Two busbars of 222 mm² meet end to end in a clamped joint, and a pair of these parts, one on each side, carries 630 A from one bar to the other. Each bar is 45 mm high and stops 2 mm short of the joint's middle. Two bolts, 23 mm either side of the middle, press the stack with 14 kN each; round each bolt stands an insulating lip 18 mm in diameter and 2.5 mm high, over which the part must fit. A guide rib runs along one edge, 22.65 mm from the centre line. Bars slide in along the contact face from both ends. A short circuit sends 30 kA through the pair for 1 s. With eight in a section, 32,000 are made each year.

Between the bar ends the pair carries the current alone, so its section there should exceed the bar's. Two plates of 3 x 44.5 mm give 267 mm², 1.2 times the bar, and the height leaves 0.4 mm to the guide rib.

At 96 mm long, each plate overlaps either bar by 46 mm. The holes are 18.6 mm, which clears the lips by 0.3 mm all round. The plate is 0.5 mm thicker than the lips are high, so the lips never touch the bar and the bolts press copper on copper.

At 32,000 a year a die pays: outline and both holes are cut in one stroke from hard-rolled copper. A cutter then bevels both ends of the contact face, 2 mm long at 30°, so that an entering bar does not catch. Tin protects the contact.

The model, in build123d:

```python
"""Splice plate. The upper face is the contact, with a lead-in at each end."""

from math import radians, tan
from build123d import *

BAR_H = 45
JOINT_BOLT_PITCH = 46
LIP_D = 18
SPLICE_L = 96
SPLICE_H, SPLICE_T = BAR_H - 0.5, 3
SPLICE_BEVEL_L, SPLICE_BEVEL_ANGLE = 2, 30
PLATE_R, PLATE_HOLE = 4, LIP_D + 0.6


def plate_sketch(length, height):
    with BuildSketch() as outline:
        RectangleRounded(length, height, PLATE_R)
        with GridLocations(JOINT_BOLT_PITCH, 0, 2, 1):
            Circle(PLATE_HOLE / 2, mode=Mode.SUBTRACT)
    return outline.sketch


outline = plate_sketch(SPLICE_L, SPLICE_H)
end, bevel = SPLICE_L / 2, SPLICE_BEVEL_L * tan(radians(SPLICE_BEVEL_ANGLE))
with BuildPart() as part:
    extrude(outline, amount=SPLICE_T)
    with BuildSketch(Plane.XZ):
        Polygon((end - SPLICE_BEVEL_L, SPLICE_T), (end, SPLICE_T - bevel), (end, SPLICE_T), align=None)
        mirror(about=Plane.YZ)
    extrude(amount=SPLICE_H, both=True, mode=Mode.SUBTRACT)

result = part.part
```
